- Purpose: hang one flight battery under a drone's hub.
- Datum: hub centre, x outward through the battery.
- Battery: 70 mm along x, 140 across, 56 high, 1.11 kg, centred at x = 105, below this part. A rubber grip pad, 60 x 108 mm and 2 thick, is glued under this part, between it and the battery, and has the same windows; it keeps the battery clear of the screw heads. The battery warms in use and is changed after every flight.
- Two hook-and-loop straps, 16 mm wide and 1.5 thick, go round it at y = ±30.
- Above: four M3 standoffs, at (142, ±16) and (66.5, ±43.8).
- Outward limit: a leg socket at x = 150.5.
- A hard landing makes the battery pull down with about 92 N.
- 120 a year, as light as is practical.

The straps carry the battery, so the tray only has to bring four strap ends to four screws. A flat plate does that: 2 mm 6061-T6, laser-cut, tumbled and anodised.

It measures 88 x 112 mm and ends 2.5 mm short of the leg socket. The strap slots, 2.5 x 18 mm, lie close against the battery's sides at x = 68.75 and 141.25. Each is centred about 14 mm from a standoff, so the 23 N in each strap end hardly bends the sheet.

Between the slots little load passes. Three 46 x 24 mm windows there let air to the battery and bring the tray from 52 g to about 34 g. The 9 mm bars between them keep the battery from bulging through. Screw holes are 3.4 mm, which takes up small errors between four standoffs.

The part in CadQuery (millimetres):

```python
"""Battery tray."""

from math import cos, radians, sin
import cadquery as cq

ARMS = 8
STEP = 360 / ARMS
M3_CLEAR = 3.4
SHEET = 2  # thickness of the tray
CLAMP_AT = (78, 142)
CLAMP_BOLTS = 32
WINDOW_R = 6
PACK_AT = 105
PACK_W = 70
TRAY_FROM, TRAY_TO, TRAY_L, TRAY_R = 60, 148, 112, 8
TRAY_WINDOW = (46, 24)
STRAP_AT = 30
STRAP_W = 16


def turned(x, y, angle):
    """The point (x, y) turned about the origin."""
    a = radians(angle)
    return x * cos(a) - y * sin(a), x * sin(a) + y * cos(a)


TRAY_HOLES = [(CLAMP_AT[1], s * CLAMP_BOLTS / 2) for s in (-1, 1)] + [turned(CLAMP_AT[0], -s * CLAMP_BOLTS / 2, s * STEP) for s in (-1, 1)]
STRAP_SLOTS = [(PACK_AT + i * (PACK_W / 2 + 1.25), j * STRAP_AT) for i in (-1, 1) for j in (-1, 1)]
STRAP_SLOT = (2.5, STRAP_W + 2)
TRAY_WINDOWS = [(PACK_AT, y) for y in (-STRAP_AT - 3, 0, STRAP_AT + 3)]

windows = (
    cq.Workplane("XY")
    .pushPoints(TRAY_WINDOWS)
    .rect(*TRAY_WINDOW)
    .extrude(SHEET)
    .edges("|Z")
    .fillet(WINDOW_R)
)

tray = (
    cq.Workplane("XY")
    .moveTo((TRAY_FROM + TRAY_TO) / 2, 0)
    .rect(TRAY_TO - TRAY_FROM, TRAY_L)
    .extrude(SHEET)
    .edges("|Z")
    .fillet(TRAY_R)
    .faces(">Z")
    .workplane(origin=(0, 0, 0))
    .pushPoints(TRAY_HOLES)
    .hole(M3_CLEAR)
    .pushPoints(STRAP_SLOTS)
    .rect(*STRAP_SLOT)
    .cutThruAll()
    .cut(windows)
)

result = tray
```
